- The top tube of a telescoping stand leg.
- Datum: its lower end and axis; "front" faces away from the stand's centre.
- Hub pivot: 311 mm up, on an 8 mm spacer between cheeks 25 mm apart. The leg swings from upright to 30.5°, lower end outward.
- Hub ceiling above the pivot: 12.7 mm at 6.3 mm outward, falling to 8.5 mm at 9.9 mm outward.
- The next tube slides inside: six-sided, 20 mm wide, 19.5 mm deep, curved in front. Allow 1 mm round it for a lining.
- At 16 mm up, a lock's pressing block, 18 mm long and 8 mm wide, enters 20° round from the front, counterclockwise seen from above, on a line through the centre of the next tube's curve, 4.5 mm behind the axis. The lining's 8 mm key leaves through the back.
- Bending near the lower end: 12.5 N·m.
- Outdoors; as light as practical. 150,000 a year. Openings can't be punched.

One constant section over the whole length suits an extrusion, here 6063-T6 aluminium, sawn, drilled, milled and anodised. It repeats the inner tube's six-sided shape 2 mm larger all round, so neither tube can turn in the other.

The section is 24 mm wide and 23.5 mm deep, which leaves about 0.5 mm at each hub cheek. The wall is 1 mm. At the windowed end about 300 mm³ of section modulus remains, and 12.5 N·m gives 42 MPa, far below yield.

The window is 18.2 × 8.2 mm with round corners, as a cutter leaves them. Opposite is the 8 mm key hole. The pivot hole is 8.2 mm, so the leg turns on the spacer.

The top is cut at 20°, falling outward. A square end would swing its front corner 13 mm up, into the 12.7 mm ceiling.

A fine groove runs along each edge of the curved face.

CAD program (CadQuery, mm):

```python
"""Upper tube."""

from math import cos, radians, sin, sqrt, tan
import cadquery as cq

PLAY = 0.2
SPACER_D = 8
LEG_W, LEG_BACK, LEG_KNEE, LEG_BEVEL, LEG_CORNER = 24, 11.5, 4, 30, 1.5
FACE_R, FACE_X, FLUTE_W, FLUTE_DEPTH = 16.5, -4.5, 1.3, 0.3  # the curved outer face, its centre, and a line along each of its edges
TUBE_WALL = 1
TUBE_TOP, MITRE = 8, 20
KEY_D = 8
LOCK_TOP = -275
LOCK_L = 40
LIP_H = 4
PRESS_ANGLE = 20
CAP_L = 18
CAP_W = 8
CAP_CORNER = 2
SEAT_DEPTH = LOCK_L - LIP_H
TUBE_END = LOCK_TOP - SEAT_DEPTH
TUBE_LENGTH = TUBE_TOP - TUBE_END
WINDOW_Z = SEAT_DEPTH - LOCK_L / 2
PRESS = cq.Plane(  # its normal is the line on which the pressing block enters
    origin=(FACE_X, 0, WINDOW_Z),
    xDir=(0, 0, -1),
    normal=(cos(radians(PRESS_ANGLE)), sin(radians(PRESS_ANGLE)), 0),
)


def section(inset, corner, height):
    """The six-sided leg profile, that far inside the upper tube's, extruded to a height."""
    side, back, r = LEG_W / 2 - inset, LEG_BACK - inset, FACE_R - inset
    knee = LEG_KNEE - inset * tan(radians(LEG_BEVEL / 2))
    shoulder, flat = FACE_X + sqrt(r**2 - side**2), side - (back - knee) * tan(radians(LEG_BEVEL))
    points = [(shoulder, side), (-knee, side), (-back, flat)]
    return (
        cq.Workplane("XY")
        .polyline(points + [(x, -y) for x, y in reversed(points)])
        .threePointArc((FACE_X + r, 0), (shoulder, side))
        .close()
        .extrude(height)
        .edges("|Z")
        .fillet(corner)
    )


def make_tube():
    """A leg tube, from its lower end."""
    length = TUBE_LENGTH
    blank = length + LEG_W
    tube = section(0, LEG_CORNER, blank).cut(section(TUBE_WALL, LEG_CORNER - TUBE_WALL, blank))

    flutes = (
        cq.Workplane("XY", origin=(FACE_X + sqrt(FACE_R**2 - LEG_W**2 / 4) - FLUTE_W, 0, 0))
        .pushPoints([(0, -LEG_W / 2), (0, LEG_W / 2)])
        .rect(FLUTE_W, 2 * FLUTE_DEPTH)
        .extrude(blank)
    )
    mitre = (
        cq.Workplane("XY")
        .box(2 * LEG_W, 2 * LEG_W, 2 * LEG_W, centered=(True, True, False))
        .rotate((0, 0, 0), (0, 1, 0), MITRE)
        .translate((0, 0, length))
    )
    # for the pivot's spacer
    pivot = (
        cq.Workplane("XZ", origin=(0, 0, length - TUBE_TOP))
        .circle((SPACER_D + PLAY) / 2)
        .extrude(LEG_W, both=True)
    )
    # the pressing block's window and the lining's key hole
    window = (
        cq.Workplane(PRESS)
        .sketch()
        .rect(CAP_L + PLAY, CAP_W + PLAY)
        .vertices()
        .fillet(CAP_CORNER + PLAY / 2)
        .finalize()
        .extrude(LEG_W)
    )
    key_hole = cq.Workplane("YZ", origin=(0, 0, WINDOW_Z)).circle(KEY_D / 2).extrude(-LEG_BACK)

    return tube.cut(flutes).cut(mitre).cut(pivot).cut(window).cut(key_hole)


result = make_tube()
```
